- What it does: holds a spur pinion on the keyed end of a servo motor's shaft.
- Datum: the end face of the pinion's teeth, which stands 1 mm beyond the shaft's end. The pinion's hub faces the motor.
- Pinion at that face: 37 across the tooth roots, 22 bore with a 0.5 mm chamfer. Its keyway is 6 wide and reaches 13.8 mm from the axis.
- Shaft: M8 thread in its end, 24 deep. The screw is M8 x 25, class 12.9, fully tightened, with thread lock.
- Room: 24 mm from the pinion's end face to the wall ahead, screw head included. On one of the motors the mating gear runs on past the plate, its teeth 19 mm from the axis.
- Straight teeth, so no steady thrust; up to 3,600 rpm in grease.
- Two motors in each robot have one: 3,000 a year.

Straight teeth give no thrust, so the part only has to stop the pinion and its key from creeping off the shaft. A flat disc does that.

Its outside is 32 mm. That covers the keyway, which reaches 13.8 mm from the axis, with about 2 mm to spare, and stays inside the 37 mm root circle, 3 mm clear of the mating gear. The 9 mm hole passes the M8 screw.

The disc bears on the pinion and not on the shaft, because the pinion stands 1 mm proud. The screw therefore draws the pinion against the shaft's collar. At 8 mm thick, the plate leaves 16 mm of the M8 x 25 in the thread. With the 8 mm head it takes 16 of the 24 mm of room.

The screw sets the thickness. Fully tightened, it pulls with about 29 kN, and 4 mm of S235 between the 13 mm head and the 23 mm mouth of the bore would give way at about 14 kN and dish into the 1 mm gap. 8 mm carries about 54 kN in bending and 44 kN in shear round the head.

S235 sheet is laser-cut, tumbled and blackened; no face needs machining.

The model, in CadQuery:

```python
"""Wrist end plate."""

import cadquery as cq

CLEAR = {3: 3.4, 4: 4.5, 5: 5.5, 6: 6.6, 8: 9, 10: 11, 12: 13.5, 16: 17.5, 20: 22}  # ISO 273 medium
WRIST_WASHER = (32, CLEAR[8], 0, 8)  # outside, bore, from, to; at 4 thick, the tightened screw would dish it


def make_round(outside, bore, start, end):
    """A disc with a bore, from start to end along z."""
    return (
        cq.Workplane("XY")
        .workplane(offset=start)
        .circle(outside / 2)
        .circle(bore / 2)
        .extrude(end - start)
    )


result = make_round(*WRIST_WASHER)
```
